For the belt drive in a robot's arm I need the pulley on the motor's own shaft. One per robot, 1,000 a year.

From the motor's mounting face: the shaft is 24 across and 50 long, with a key 8 wide. The belt is HTD 8M, 20 wide, 70 teeth, with its middle at 47; it drives a pulley of equal size on 160 centres. It already hangs in the arm when the motor goes in, so your pulley enters it end first, through an opening about 120 across. The other pulley has a rim at the belt edge that lies further from the motor. Peak torque is 18 N m at up to 3,000 rpm, in both directions. It has to come off the shaft again with hand tools when a motor is changed in the field.

The belt must slip on from the free end, so the teeth are open there and only the motor's side has a rim, 81 mm across and 1.5 thick. The belt's far edge is guided by the other pulley. The rim also passes the opening easily.

Equal pulleys on 160 mm centres with a 560 mm belt give 30 teeth, 75 mm across. At 18 N m the belt pulls 18 / 0.0382 = 470 N. Its middle, at 47 mm, is still over the 50 mm shaft; the teeth overhang the end by 7.5 mm.

A plain hub, 40 mm across, fills the space between motor and rim. It leaves room for an M6 set screw at 22 mm, a quarter turn from the keyway, with 8 mm of thread.

The bore is 24.04 mm, so the pulley slides on and off by hand and the key takes the torque. It is C45, turned, with milled teeth and a broached keyway.

The part in CadQuery (millimetres):

```python
"""A4 motor pulley."""

import math
import cadquery as cq


def polar(r, angle, at=(0, 0)):
    return at[0] + r * math.cos(math.radians(angle)), at[1] + r * math.sin(math.radians(angle))


def swung(points, angle):
    """Points turned about the origin."""
    return [polar(v, angle + 90, polar(u, angle)) for u, v in points]


CHAMFER = 0.5
HUB_PLAY = 0.04
SHAFT_D, KEY_W = 24, 8  # key DIN 6885 8 x 7
HUB_FROM = 5
HUB_SCREW = 22
SCREW_D = 6
ARM_REAR = -215
TEETH, BELT_WIDTH, RIM_D = 30, 20, 81
BELT_PITCH = 8
CORD_DEPTH = 0.7
GROOVE_D = 5.4
GROOVE_DEPTH = 3.4
GROOVE_FLARE, GROOVE_TIP = 11, 0.9
RIM_T = 1.5
ARM_BELT_X = -168
MOTOR_HUB_D, MOTOR_BORE = 40, SHAFT_D + HUB_PLAY

pulley_d = round(BELT_PITCH * TEETH / math.pi - 2 * CORD_DEPTH, 1)
middle = ARM_BELT_X - ARM_REAR
low, high = middle - BELT_WIDTH / 2 - 0.5, middle + BELT_WIDTH / 2 + 0.5

# hub and rim
hub_r, rim_r = MOTOR_HUB_D / 2, RIM_D / 2
hub = (
    cq.Workplane("XZ")
    .polyline([
        (0, HUB_FROM), (hub_r - CHAMFER, HUB_FROM), (hub_r, HUB_FROM + CHAMFER),
        (hub_r, low - RIM_T), (rim_r, low - RIM_T), (rim_r, low), (0, low),
    ])
    .close()
    .revolve(360, (0, 0), (0, 1))
)

# teeth: each groove has a round root and flared sides
root = pulley_d / 2 - GROOVE_DEPTH
foot = (root, GROOVE_D / 2 * math.tan(math.radians(45 - GROOVE_FLARE / 2)))
tip = polar(GROOVE_DEPTH - 0.1, GROOVE_FLARE, foot)
side = polar(foot[1], GROOVE_FLARE, foot)  # where the side meets the round root
groove = [tip, side, (root, 0), (side[0], -side[1]), (tip[0], -tip[1])]

teeth = cq.Workplane("XY", origin=(0, 0, low))
for k in range(TEETH):
    p = swung(groove, -360 * k / TEETH)
    teeth = teeth.lineTo(*p[0]) if k else teeth.moveTo(*p[0])
    teeth = teeth.lineTo(*p[1]).threePointArc(p[2], p[3]).lineTo(*p[4])
teeth = (
    teeth.close()
    .extrude(high - low)
    .edges("|Z")
    .filter(lambda e: math.hypot(e.Center().x, e.Center().y) > pulley_d / 2 - 0.5)
    .fillet(GROOVE_TIP)
)
blank = (
    cq.Workplane("XY", origin=(0, 0, low))
    .circle(pulley_d / 2)
    .extrude(high - low)
    .faces(">Z")
    .edges()
    .chamfer(CHAMFER)
)
teeth = teeth.intersect(blank)

# bore, with both mouths chamfered
bore_r = MOTOR_BORE / 2
bore = (
    cq.Workplane("XZ")
    .polyline([
        (0, HUB_FROM), (bore_r + CHAMFER, HUB_FROM), (bore_r, HUB_FROM + CHAMFER),
        (bore_r, high - CHAMFER), (bore_r + CHAMFER, high), (0, high),
    ])
    .close()
    .revolve(360, (0, 0), (0, 1))
)

# broached along z, on the +x side
keyway = (
    cq.Workplane("XY")
    .box(SHAFT_D / 2 + 3.3, KEY_W, high + 0.5 - HUB_FROM, centered=(False, True, False))
    .translate((0, 0, HUB_FROM))
)

# set screw's hole through the hub, a quarter turn from its keyway
screw_hole = cq.Workplane("XZ", origin=(0, 0, HUB_SCREW)).circle(SCREW_D / 2).extrude(MOTOR_HUB_D)

result = hub.union(teeth).cut(bore).cut(keyway).cut(screw_hole)
```
